Inside a robot's elbow, a 100 W motor has to be held and its belt tensioned. The motor is 40 mm square with a 30 mm pilot and two M4 threads on a 46 mm circle, on a diagonal. Taking the centre of its front face as datum, the casting offers two M4 bosses 25 mm behind that face, 32.4 and 56.4 mm above the axis. Their faces lie in one upright plane, 30 mm to the side. The belt runs straight up from a pulley 19 mm in front of the face and pulls with about 120 N; it needs a few millimetres of adjustment. A 20 mm cable bundle passes lengthwise 34 mm above the axis and must stay free. The motor has no cooling but what it is bolted to. Make 400 a year.

The motor's face and the bosses stand at right angles, so one bent sheet joins them. I use 3 mm aluminium 5052, which bends well and leads the motor's heat into the casting.

The upright plate is 42 mm high and stops 21 mm above the axis, just under the cables. The foot bends back along the motor's side, with 7 mm between them, and a 36 mm wide tongue climbs beside the cables to the bosses. The inner bend radius equals the sheet's thickness.

The belt pulls about 28 mm from the foot's middle: 120 × 28 = 3.4 N m. Across a slot, 31.5 mm of sheet remain, so the stress is about 70 MPa, well below yield.

The foot's two slots run vertically, in line with the belt, with 3 mm of travel. Sliding the whole bracket down tightens it. The pilot hole is 30.2 mm, so the motor stays centred on the plate.

The model, in build123d:

```python
"""J4 motor bracket. Its origin is the centre of the motor's front face; z points forward along the shaft, and up is -y.

J4_MOTOR_X to J4_FEET are places in the elbow, where z is up and the shaft points to -x."""

import math
from collections import namedtuple
from build123d import *

ELBOW_OFFSET = 90
CLEAR = {3: 3.4, 4: 4.5, 5: 5.5, 6: 6.6, 8: 9, 10: 12}
THICK = 3.04


def near(y, x=0, z=0):
    """Looks toward -y; its coordinates are x and z."""
    return Plane((x, y, z), (1, 0, 0), (0, -1, 0))


def rear(x, y=0, z=0):
    """Looks toward +x; its coordinates are y and z."""
    return Plane((x, y, z), (0, 1, 0), (1, 0, 0))


def polar(r, angle, centre=(0, 0)):
    return (centre[0] + r * math.cos(math.radians(angle)), centre[1] + r * math.sin(math.radians(angle)))


def bolt_circle(d, count, start=None):
    return [polar(d / 2, (180 / count if start is None else start) + 360 * k / count) for k in range(count)]


def sketch(outline):
    """A polygon; a third number at a corner is its radius."""
    with BuildSketch(mode=Mode.PRIVATE) as shape:
        Polygon(*[p[:2] for p in outline], align=None)
        for x, y, *radius in outline:
            if radius and radius[0]:
                fillet(shape.vertices().sort_by_distance((x, y, 0))[0], radius[0])
    face = shape.sketch.face()
    return face if face.normal_at().Z > 0 else -face


def prism(outline, plane, depth, taper=0):
    """An outline drawn along the plane's normal; it narrows by the taper."""
    with BuildPart(mode=Mode.PRIVATE) as part:
        extrude(sketch(outline), depth, taper=taper)
    return plane.location * part.part.solid()


Motor = namedtuple("Motor", "watts side length pilot circle screw screws shaft reach tapped grams")
MOTOR_100 = Motor(100, 40, 101, 30, 46, 4, 2, 8, 25, True, 650)
Drive = namedtuple("Drive", "pitch small large belt width")  # HTD pitch, teeth of both pulleys, the belt's length and width
J4_BELT = Drive(3, 22, 44, 171, 6)


def motor_bolts(motor):
    return bolt_circle(motor.circle, motor.screws, 45)


def centres(drive):
    """The distance between the shafts that the belt's length gives."""
    span = drive.belt - drive.pitch * (drive.small + drive.large) / 2
    step = drive.pitch * (drive.large - drive.small) / math.pi
    return round((span + math.sqrt(span**2 - 2 * step**2)) / 4, 1)


J4_MOTOR_X, J4_MOTOR_Z = -142, ELBOW_OFFSET - centres(J4_BELT)
J4_FOOT_Y, J4_FEET = -30, [(-117, 88), (-117, 112)]  # bosses of the J4 motor's bracket
SLOT, SLOT_TRAVEL = 0.1, 3  # play of a motor's pilot; the travel of the slots that tension a belt


def holes(spots, d):
    """Round faces, for the holes in a plate or for its outline."""
    return [Pos(*spot) * Face(Wire.make_circle(d / 2)) for spot in spots]


def slots(spots, screw, turn=0):
    with BuildSketch(mode=Mode.PRIVATE) as shape:
        with Locations(*spots):
            SlotCenterToCenter(SLOT_TRAVEL, CLEAR[screw], turn)
    return shape.faces()


def motor_holes(motor):
    return holes([(0, 0)], motor.pilot + 2 * SLOT) + holes(motor_bolts(motor), CLEAR[motor.screw])


BRACKET_END, BRACKET_HALF, BRACKET_RADIUS, BRACKET_FOOT = 22, 21, THICK, (7, 43, -66)
BRACKET_SLOTS = [(J4_MOTOR_Z - z, J4_MOTOR_X - x) for x, z in J4_FEET]

t, r, (start, end, tip) = THICK, BRACKET_RADIUS, BRACKET_FOOT
with BuildPart() as bracket:
    add(prism([(BRACKET_END, t), (J4_FOOT_Y, t, r + t), (J4_FOOT_Y, -end), (J4_FOOT_Y + t, -end), (J4_FOOT_Y + t, 0, r), (BRACKET_END, 0)], near(BRACKET_HALF), BRACKET_HALF - tip))
    add(prism([(BRACKET_HALF, 10), (-BRACKET_HALF, 10), (-BRACKET_HALF, -start, 2), (tip, -start, 4), (tip, -end, 4), (BRACKET_HALF, -end, 4)], rear(J4_FOOT_Y - 1), 60), mode=Mode.INTERSECT)
    extrude(motor_holes(MOTOR_100), t, mode=Mode.SUBTRACT)
    extrude([rear(J4_FOOT_Y).location * slot for slot in slots(BRACKET_SLOTS, 4)], t, mode=Mode.SUBTRACT)

result = bracket.part
```
